This plate closes the top of the focus guide in a teaching microscope and carries the adjustable stop that ends the stage's rise. It lies on an aluminium block with a channel open to the front, 45 mm wide and 31.5 mm deep; measured from the block's front face, M3 threads lie 22.5 mm behind and 28.5 mm each side of centre, and the frame's back wall lies at least 34.9 mm behind, in an opening 68.8 mm wide. The carriage must meet the stop on the centre line, 7.5 mm behind the front face and 0.65 mm below the block's top, set from above; a student's 20 N at 29.2 mm radius, on a pinion of 4 mm pitch radius, drives it up with 146 N. The plate is in view and wiped with 70% ethanol, and we need 4,000 a year.

The carriage pushes up between two screws 57 mm apart, so the plate works as a beam. At 146 N the moment is 146 x 57/4 = 2,080 N mm. Across the stop's hole, 30.3 mm of width remains; at 3 mm thick that gives 30.3 x 3²/6 = 45 mm³ and 46 MPa. The stop lies 15 mm in front of the screws, which adds 146 x 15/(54 x 3²/6) = 27 MPa across them; mild steel carries both.

The same 3 mm holds about four turns of an M4 thread, so the stop screw is set directly in the plate and can be adjusted from above. The two fixing holes are countersunk to 6.8 mm, which keeps their heads flush.

A flat outline in DC01 is laser-cut, then drilled, tapped and painted; 4,000 a year doesn't call for a blanking tool. At 67.6 x 34.3 mm it covers the channel and leaves at least 0.6 mm to the frame.

CAD program (OpenSCAD, mm):

```openscad
// Stop plate. The block's front face lies at y = BLOCK_Y, not at 0, and y grows toward the back;
// x = 0 is the centre line and z = 0 the block's top.

$fn = 96;
eps = 0.01;

SEAT_Y = 126;
BLOCK_HALF = 33.5;
BLOCK_Y = 89.5;
COVER_SCREWS = [[-28.5, 112], [28.5, 112]];
GUIDE_Y = 97;

THICKNESS = 3;
CORNER_R = 1.5;
TAP_D = 4;
SCREW_D = 3.4;
SINK_D = 6.8;

module slab(x0, x1, y0, y1, z0, z1, r) {
    translate([x0, y0, z0])
        linear_extrude(z1 - z0)
            offset(r) offset(delta = -r)
                square([x1 - x0, y1 - y0]);
}

// A hole through the plate; sink is the diameter of a 90 degree countersink.
module hole(d, sink = 0) {
    translate([0, 0, -eps])
        cylinder(d = d, h = THICKNESS + 2 * eps);
    if (sink > 0) {
        deep = (sink - d) / 2;
        translate([0, 0, THICKNESS - deep])
            cylinder(r1 = d / 2, r2 = sink / 2 + eps, h = deep + eps);
    }
}

difference() {
    slab(-BLOCK_HALF - 0.3, BLOCK_HALF + 0.3, BLOCK_Y, SEAT_Y - 2.2, 0, THICKNESS, CORNER_R);

    translate([0, GUIDE_Y, 0])
        hole(TAP_D);

    for (at = COVER_SCREWS)
        translate(at)
            hole(SCREW_D, SINK_D);
}
```
